- Houses the power spring that balances a gantry's lifting beam, and holds the spring's outer end.
- Datum: the floor of a round recess in the carrying plate, 64.1 mm across and 3 mm deep, against which the case's open end rests. Depths run away from the plate.
- Four M3 screws come through the plate at 90° on a 29 mm radius, and reach 6 mm into the case. Before they go in, the case is turned by hand to set the spring.
- Spring: 25 × 0.45 × 2,400 mm, on a 16 mm arbor. Its outer end is a rolled eye 4 mm across. It must allow 8.5 turns with some to spare.
- Arbor's far bearing: 19 mm across, 5 mm wide, at depths of 26 to 31 mm.
- Torque: up to 0.87 N m.
- Room: a column stands 35 mm from the axis.
- 80 a year.

A power spring gives most turns when it fills about half its room. With a 52 mm bore round the 16 mm arbor, 2,400 × 0.45 = 1,080 mm² of spring lies in 1,923 mm², which allows nearly 10 turns. The room is 26 mm deep, so the 25 mm strip runs free.

The outside is 64 mm to turn in the recess. The 6 mm wall this leaves takes the four M3 threads, 8 mm deep. Being at 90°, they let the spring be set in quarter turns. They hold 0.87 N m with 30 N between them.

The spring's eye slides endwise into a 4.2 mm hole whose centre lies 0.9 mm outside the bore. Its mouth is narrower than the eye, so the eye cannot pull out, and no rivet is needed.

The 6.5 mm floor holds the bearing in a 5 mm deep seat, with a small relief that keeps the inner ring and arbor free.

It is turned from 6061-T6 bar, and the room is then milled, which opens the drilled hole. The closed end has a 4 mm chamfer.

The part in CadQuery (millimetres):

```python
"""Spring case. Its open end rests on the recess's floor at z = 3, and depths run from there toward -z."""

import math

import cadquery as cq

pitch_of = {3: 0.5, 4: 0.7, 5: 0.8}
lead_in = 0.4
reel_recess = 3
reel_bearing_width = 5
reel_bore = 19.01
reel_lip_d = 16.5
case_d, case_bore, case_depth, case_floor, case_chamfer, case_relief, case_thread = 64, 52, 26, 6.5, 4, 0.5, 8
hook_seat_d = 4.2
hook_depth = 0.9
room_floor = reel_recess - case_depth
arbor_start = room_floor - reel_bearing_width
outer_hook = case_bore / 2 + hook_depth
screw_radius = (case_d + case_bore) / 4
case_screws = [
    (screw_radius * math.cos(math.radians(a)), screw_radius * math.sin(math.radians(a))) for a in (45, 135, 225, 315)
]


def drill(body, places, d, depth):
    """Holes that go down from each place."""
    return body.cut(cq.Workplane("XY").pushPoints(places).circle(d / 2).extrude(-depth))


def tap(body, places, d, depth):
    """Tapped holes, drilled three pitches deeper than the thread."""
    body = drill(body, places, d, depth)
    return drill(body, places, d - pitch_of[d], depth + 3 * pitch_of[d])


def at_height(points, z):
    return [(x, y, z) for x, y in points]


case = (
    cq.Workplane("XY", origin=(0, 0, reel_recess))
    .circle(case_d / 2)
    .extrude(-(case_depth + case_floor))
    .faces("<Z")
    .edges()
    .chamfer(case_chamfer)
    .faces(">Z")
    .edges()
    .chamfer(lead_in)
)
case = drill(case, [(0, 0, reel_recess)], case_bore, case_depth)
case = drill(case, [(-outer_hook, 0, reel_recess)], hook_seat_d, case_depth)  # undercut seat of the spring's eye
case = drill(case, [(0, 0, room_floor)], reel_bore, reel_bearing_width)
case = drill(case, [(0, 0, arbor_start)], reel_lip_d, case_relief)
case = tap(case, at_height(case_screws, reel_recess), 3, case_thread)

result = case
```
